A tracking frame is fitted to a surgical robot's tool interface before each operation, and must return to the same place every time. The interface has a flat floor in a 73 mm round recess. From its centre, a 4 mm pin stands at 28 mm radius and 20°, a 5 mm pin at 28 mm and 200°, and M5 threads lie at 24 mm and 90° and 270°, each below a plain 6 mm recess 3.5 mm deep. The part to be designed sits on that floor and carries the frame's stem, whose 22 × 10 mm foot is welded on. Its two thumb screws have 6 mm of thread below a 3.8 mm neck that is 9.5 mm long, and must not fall out when loosened. A load of 4.5 N·m may tilt it. It is sterilised by steam; 300 a year.

Steam and welding to the stem both point to 316 stainless. The base is a disc of 72.4 × 6 mm when finished. It is loose in the recess by 0.6 mm, because the pins do the locating.

The small pin enters a 4.03 mm hole, the large one a slot 5.03 mm wide and 8 long that points to the centre. Together they fix position and angle without fighting over the distance between the pins. With unequal pins it fits one way round only. Both are cut after welding, which would otherwise pull them out of place. The weld also bows the disc, and a bowed seat would rock on the floor. So the disc is first left 6.5 mm thick, and its seat is faced flat to 6 mm after welding, before the pins' openings and the screws' recesses are cut.

Each thumb screw passes through an M5 thread that is only 2.5 mm long, about three turns, and this keeps the screw captive. Below it the hole opens to 6 mm for 3.5 mm. With the interface's own recess that makes a room of 7 mm, where the screw's 6 mm of thread turn free. So it never stands in two threads at once, and can always draw the base down.

CAD program (FreeCAD, mm):

```python
"""Tool base. The interface's floor, on which it sits, is at z = 141, and the stem stands toward +z."""

import math
import FreeCAD as App
import Part
from FreeCAD import Vector

THUMB_SCREWS, TOOL_PINS = 48, ((4, 20), (5, 200))  # their circle; diameter and angle of two pins that fit one way round only
THUMB_ROOM = 3.5
PIN_PLAY, PIN_SLOT = 0.03, 8  # the tool slips over the small pin with a hole, and over the large one with a radial slot
PIN_RADIUS = 28
INTERFACE_FLOOR = 141
TOOL_BASE = 147

thick = TOOL_BASE - INTERFACE_FLOOR


def thumb_places(z):
    return [Vector(0, side * THUMB_SCREWS / 2, z) for side in (1, -1)]


def tool_base_holes():
    """Seen from the seat. The thumb screws pass through three turns of thread, which keep them."""
    holes = []
    for place in thumb_places(INTERFACE_FLOOR - 1):
        holes.append(Part.makeCylinder(6 / 2, THUMB_ROOM + 1, place))
        holes.append(Part.makeCylinder(5 / 2, thick + 2, place))

    d, angle = TOOL_PINS[0]
    x = PIN_RADIUS * math.cos(math.radians(angle))
    y = PIN_RADIUS * math.sin(math.radians(angle))
    sink = d + 1
    holes.append(Part.makeCylinder((d + PIN_PLAY) / 2, thick + 2, Vector(x, y, INTERFACE_FLOOR - 1)))
    holes.append(Part.makeCone(sink / 2, 0, sink / 2, Vector(x, y, INTERFACE_FLOOR)))  # 90 degree countersink
    return holes


def pin_slot():
    d, angle = TOOL_PINS[1]
    r = (d + PIN_PLAY) / 2
    x1, x2 = PIN_RADIUS - PIN_SLOT / 2, PIN_RADIUS + PIN_SLOT / 2
    z = INTERFACE_FLOOR
    a, b = Vector(x1 + r, -r, z), Vector(x2 - r, -r, z)
    c, e = Vector(x2 - r, r, z), Vector(x1 + r, r, z)
    outline = Part.Wire([
        Part.LineSegment(a, b).toShape(),
        Part.Arc(b, Vector(x2, 0, z), c).toShape(),
        Part.LineSegment(c, e).toShape(),
        Part.Arc(e, Vector(x1, 0, z), a).toShape(),
    ])
    slot = Part.Face(outline).extrude(Vector(0, 0, thick))
    slot.rotate(Vector(0, 0, 0), Vector(0, 0, 1), angle)
    return slot


def make_tool_base():
    base = Part.makeCylinder(72.4 / 2, thick, Vector(0, 0, INTERFACE_FLOOR))
    for z, size in ((INTERFACE_FLOOR, 0.6), (TOOL_BASE, 1)):
        rim = [e for e in base.Edges if abs(e.CenterOfMass.z - z) < 1e-4]
        base = base.makeChamfer(size, rim)

    base = base.cut(pin_slot())
    # the slot's mouth in the seat; the rim is far longer than any of its edges
    mouth = [e for e in base.Edges if abs(e.CenterOfMass.z - INTERFACE_FLOOR) < 1e-4 and e.Length < 10]
    base = base.makeChamfer(0.5, mouth)

    for hole in tool_base_holes():
        base = base.cut(hole)
    return base


result = make_tool_base()
Part.show(result)
```
